In a motorised pipette, this part holds motor, lead screw and brake in line. Datum: the motor's mounting face and the screw's axis; "below" is toward the tip; mm.
- Screw: runs in two 3 x 7 x 3 bearings, one 9 to 6 above the datum, one from 1 above to 2 below. The lower takes thrust toward the head: 33 N in use, 80 N if the motor stalls.
- Motor: 15 across, 13.2 behind the axis, with a 6 pilot and M1.6 holes 5 either side. It slides in from behind with its 5.8 pinion fitted.
- Brake solenoid: 8 across, 9.3 in front, face 2.5 above, set by gauge. Its 4 pad presses a wheel 22.2 across, 4 below.
- Frame: face 10 below, with 2.4 holes 11 behind, 8.6 either side, and 14 in front.
- Handle: about 27 wide inside at the axis, 23 at 13 behind.
- 5,000 a year.

Gear mesh and brake depend on the distances between three axes, so one moulding holds them all. PA6 with 30% glass is stiff enough for a 2 mm plate, and the mould repeats the positions.

The bearings sit in plate and boss, 8 mm apart between centres, in 7.06 mm seats that leave a film for adhesive. The lower one bears on a shoulder. At a stall that sees 80 N on 12.1 mm², or 6.6 MPa.

The motor's seat is a slot 6.05 mm wide, open to the back, so the motor slides in with its pinion on, and out again. The boss is 9.8 mm across, which leaves 0.8 mm beside the motor.

The solenoid's bore is 0.6 mm deeper than the solenoid needs, so that it can be bonded at the gauge's setting.

Three posts reach the frame's face and take its screws in 1.9 mm holes. They stand 0.6 mm clear of the wheel.

The part in build123d (millimetres):

```python
"""Motor plate. x points to the back of the handle; z = 0 is the motor's face, and z grows toward the tip, so what lies "below" has a positive z. The motor slides into an open seat with its pinion on.
The solenoid is bonded at a feeler gauge under its pad, and the upper bearing where it is pressed flush with the lead screw's groove for a retaining clip: their seats are deeper than they need."""

import math
from build123d import *

BOSS_D = 4.4
PILOT_D = 1.8
MODULE = 0.4
PINION_TEETH = 12
WHEEL_TEETH = 54
MOTOR_Y = MODULE * (PINION_TEETH + WHEEL_TEETH) / 2
MOTOR_BOSS = 6
MOTOR_SCREW = 5
PLATE_X = 86
PLATE_T = 2
BEARING_X = 77
BEARING_SEAT = 7.06
BRAKE_Y = -9.3
SOLENOID_X = 83.5
SOLENOID_D = 8
PAD_D = 4
BRAKE_SETTING = 0.6
POSTS = [(11, -8.6), (11, 8.6), (-14, 0)]
FRAME_X = 96
CUT = Mode.SUBTRACT


def level(z):
    return Plane.XY.offset(z)


def mirrored(half):
    """A whole outline from the points of its +y half."""
    return half + [(x, -y) for x, y in reversed(half) if y]


def turned(profile, start=0, mode=Mode.ADD):
    """Revolves (radius, station) points about z, with z = 0 at the station start."""
    with BuildSketch(Plane.XZ) as section:
        Polygon(*[(r, x - start) for r, x in profile], align=None)
    return revolve(section.sketch, Axis.Z, mode=mode)


def pins(places, d, z0, z1, taper=0, mode=Mode.ADD):
    """Round bosses or holes of diameter d at z0, which narrow by taper toward z1."""
    with BuildSketch(level(z0)) as circles:
        with Locations(*places):
            Circle(d / 2)
    return extrude(circles.sketch, abs(z1 - z0), dir=(0, 0, math.copysign(1, z1 - z0)), taper=taper, mode=mode)


boss, seat, solenoid = BEARING_X - PLATE_X, BEARING_SEAT / 2, SOLENOID_X + BRAKE_SETTING - PLATE_X
with BuildPart() as part:
    with BuildSketch() as plate:
        Polygon(*mirrored([(16.3, 6.9), (14, 7.8), (13.2, 10.9), (4, 10.9), (-16.4, 3.2)]), align=None)
        fillet(plate.vertices(), 1.5)
        with Locations((MOTOR_Y + 3, 0)):
            SlotCenterToCenter(6, MOTOR_BOSS + 0.05, mode=CUT)
    extrude(amount=PLATE_T, dir=(0, 0, 1))
    pins([(0, 0)], 9.8, 0, boss, taper=1)
    pins([(BRAKE_Y, 0)], SOLENOID_D + 2.6, 0, SOLENOID_X - PLATE_X - 4, taper=1)
    pins(POSTS, BOSS_D + 0.15, PLATE_T, FRAME_X - PLATE_X, taper=0.5)
    pins(POSTS, PILOT_D + 0.1, FRAME_X - PLATE_X, PLATE_T, taper=0.5, mode=CUT)
    turned([(0, boss), (seat, boss), (seat, boss + 3.2), (3, boss + 3.2), (2.9, PLATE_T - 3), (seat, PLATE_T - 3), (seat, PLATE_T), (0, PLATE_T)], mode=CUT)
    pins([(BRAKE_Y, 0)], SOLENOID_D + 0.06, solenoid, boss, mode=CUT)
    pins([(BRAKE_Y, 0)], PAD_D + 0.6, PLATE_T, solenoid, taper=1, mode=CUT)
    pins([(MOTOR_Y, -MOTOR_SCREW), (MOTOR_Y, MOTOR_SCREW)], 1.8, 0, PLATE_T, mode=CUT)

result = part.part
```
